- Keeps a wheel bearing from leaving its block when the wheel is pulled outward.
- Datum: the block's face. The bearing, 35 mm outside, ends flush with it.
- The block has four M4 threads on a 46 mm circle.
- A 20 mm spacer ring turns with the axle through the middle and must not be touched.
- A turning boss, 36 mm in diameter, starts 4.5 mm from the datum.
- Load: about 100 N outward in a hard turn.
- Outdoors, with dust; the bearing has its own seals.
- Needed: two a year.

A flat ring does this, so it is laser-cut from 5052 sheet and tumbled to take off the edges. It needs no bends or machining.

The 30 mm hole covers the bearing's outer ring by 2.5 mm all round and leaves 5 mm round the turning spacer. At 3 mm thick it stays 1.5 mm short of the turning boss. The 100 N load is shared by four screws, so each sees 25 N and the ring hardly bends.

The button heads rise 2.2 mm, past the start of the boss. But they lie on the 46 mm circle, and their inner edges stay 1.2 mm outside the boss. The outside diameter is 58 mm, which leaves nearly 4 mm of sheet beyond the 4.5 mm screw holes.

The model, in build123d:

```python
"""Bearing cap."""

from math import cos, radians, sin
from build123d import *

CLEAR = {3: 3.4, 4: 4.5, 5: 5.5, 6: 6.6, 8: 9.0}
COVER_T = 3
COVER_D, COVER_PCD, SHOULDER_D = 58, 46, 30


def polar(radius, angle):
    return radius * cos(radians(angle)), radius * sin(radians(angle))


def bolt_circle(pcd):
    return [polar(pcd / 2, 45 + 90 * k) for k in range(4)]


def rod(d, z0, z1, mode=Mode.ADD):
    with Locations((0, 0, (z0 + z1) / 2)):
        Cylinder(d / 2, z1 - z0, mode=mode)


with BuildPart() as part:
    rod(COVER_D, 0, COVER_T)
    Hole(SHOULDER_D / 2)
    with Locations(*bolt_circle(COVER_PCD)):
        Hole(CLEAR[4] / 2)

result = part.part
```
